Seal the floor plate of an outdoor vehicle to its steel frame against mud, hosing and brief immersion. The plate comes off for service. Datum: the vehicle's middle, x across, y to the rear.

The plate covers x = ±214 and y = −473 to 518. Frame flanges lie above it at |x| = 166 to 222, and across at y = −473 to −442, −220 to −192, 192 to 220 and 487 to 518. Units and cables fill the three bays between.

Metal spacers hold the gap at 4 mm:

- 8 mm across, at x = ±198, y = −450, −320, −190, −65, 65, 190, 340, 490; at x = ±112, y = −459, −203, 203, 504; and at x = ±88, y = −459
- 16 mm across, at (±200, −400)
- 18 mm across, at (±203, −150) and (±181, 150)

A screw, bolt or threaded pin passes up through each spacer into the frame, with sealant on its thread.

Yearly need: 120.

The spacers fix the gap, so the seal only has to fill it with a light, even pressure. I choose closed-cell foam, 6 mm thick when free. Squeezed to 4 mm it gives up a third of its height, which takes up waviness in a welded frame. Solid rubber would need far more screw force for the same squeeze.

One piece, 428 × 991 mm, has no joints to leak. Laser cutting needs no cutting die. Three openings 368 mm wide clear the bays and leave bands 30 mm wide along the sides, 28 mm at the middle cross members and 31 mm at the ends.

Each spacer has a hole of its own diameter, so the foam closes round it. At the 18 mm spacers the band alone would be thin or cut open, so round pads leave 5 mm of foam about each hole. The pads at (±181, 150) reach into the middle opening for this, to x = ±167, still under the flange. Those at (±203, −150) stand 3 mm out beyond the plate, where nothing squeezes them. So only 2 mm of foam seals outside those spacers; the 10 mm inside them and the sealant on the threads keep the water out of the bay.

The model, in build123d:

```python
"""Belly gasket."""

import math
from build123d import *

def grid(xs, ys):
    return [(x, y) for x in xs for y in ys]


def both(*values):
    return [sign * v for v in values for sign in (-1, 1)]


FRONT_Y, REAR_Y, BULKHEAD_Y = -470, 515, 192
MEMBER_WIDE = 28
MEMBER_HOLE_Y = 11
MEMBER_HOLES = both(88, 112)
END_T = 3
BELLY_X = 214
HULL_Y = (FRONT_Y - END_T, REAR_Y + END_T)
GASKET_T = 6
GASKET_X = 184
GASKET_STOPS = {4: (4.3, 8), 8: (8.4, 16), 10: (10.5, 18)}  # a spacer on each screw sets the squeeze
RAIL_X = 198
BELLY_SCREW_Y = (-450, -320, -190, -65, 65, 190, 340, 490)
SIDE_ROWS = {-1: 180, 1: 204}
TENSIONER_Y = 150
TENSIONER_ARM = 23
SHOES = [(s * (SIDE_ROWS[e] - e * TENSIONER_ARM), e * TENSIONER_Y) for s in (1, -1) for e in (-1, 1)]
BUMPER_AT = (0, -552, 488)
UPRIGHT = [(248, 0, -2), (248, 0, -108), (246, 52, -172), (200, 152, -172)]
CUT = Mode.SUBTRACT
PLANES = {"z": Plane.XY, "x": Plane.YZ, "y": Plane.XZ}  # points on them are (x, y), (y, z) and (x, z)


def outline(points):
    """A face from its corners: (x, y), or (x, y, radius)."""
    spots, corners = [Vector(p[0], p[1]) for p in points], []
    for k, c in enumerate(spots):
        a, b = (spots[k - 1] - c).normalized(), (spots[(k + 1) % len(spots)] - c).normalized()
        r, half = points[k][2] if len(points[k]) > 2 else 0, math.radians(a.get_angle(b)) / 2
        corners.append([c + a * (r / math.tan(half)), c + (a + b).normalized() * (r / math.sin(half) - r), c + b * (r / math.tan(half))] if r else [c])
    with BuildSketch() as sketch:
        with BuildLine():
            for before, corner in zip([corners[-1], *corners], corners):
                Line(before[-1], corner[0])
                if len(corner) > 1:
                    ThreePointArc(*corner)
        make_face()
    return sketch.face()


def oblong(wide, high, radius=0, at=(0, 0)):
    return outline([(at[0] + i * wide / 2, at[1] + j * high / 2, radius) for i, j in ((-1, -1), (1, -1), (1, 1), (-1, 1))])


def prism(face, start, end, along="z", mode=Mode.ADD, taper=0):
    way = Vector(*(along == axis for axis in "xyz"))
    extrude(Pos(way * start) * (PLANES[along] * face), amount=abs(end - start), dir=way * math.copysign(1, end - start), taper=taper, mode=mode)


def rounds(points, diameter, start, end, along="z", mode=Mode.ADD):
    middle = Pos(Vector(*(along == axis for axis in "xyz")) * ((start + end) / 2))
    with Locations(*[middle * PLANES[along].location * Pos(*p) for p in points]):
        Cylinder(diameter / 2, abs(end - start), mode=mode)


def holes(points, diameter, start, end, along="z"):
    rounds(points, diameter, start, end, along, CUT)


FEET = grid((UPRIGHT[-1][0], -UPRIGHT[-1][0]), [BUMPER_AT[1] + UPRIGHT[-1][1]])
MEMBERS = [(FRONT_Y, 1), (-BULKHEAD_Y, -1), (BULKHEAD_Y, 1), (REAR_Y, -1)]  # web's outer face, and the way the flanges point
MEMBER_SCREW_Y = [y + way * MEMBER_HOLE_Y for y, way in MEMBERS]
BELLY_SCREWS = [*grid(both(RAIL_X), BELLY_SCREW_Y), *grid(MEMBER_HOLES[2:], MEMBER_SCREW_Y), *grid(MEMBER_HOLES[:2], MEMBER_SCREW_Y[:1])]
FLOOR_BOLTS = {8: FEET, 10: SHOES}
BAYS = [(FRONT_Y + MEMBER_WIDE, -BULKHEAD_Y - MEMBER_WIDE), (-BULKHEAD_Y, BULKHEAD_Y), (BULKHEAD_Y + MEMBER_WIDE, REAR_Y - MEMBER_WIDE)]


def hull_sheet(wide, thick, ends=HULL_Y):
    prism(oblong(wide, ends[1] - ends[0], 3, (0, sum(ends) / 2)), 0, thick)


bays = BAYS
screws = BELLY_SCREWS
bolts = FLOOR_BOLTS

with BuildPart() as p:
    hull_sheet(2 * BELLY_X, GASKET_T)
    for start, end in bays:
        prism(oblong(2 * GASKET_X, end - start, 8, (0, (start + end) / 2)), 0, GASKET_T, mode=CUT)
    for size, points in bolts.items():
        rounds(points, GASKET_STOPS[size][1] + 10, 0, GASKET_T)
        holes(points, GASKET_STOPS[size][1], 0, GASKET_T)
    holes(screws, GASKET_STOPS[4][1], 0, GASKET_T)

result = p.part
```
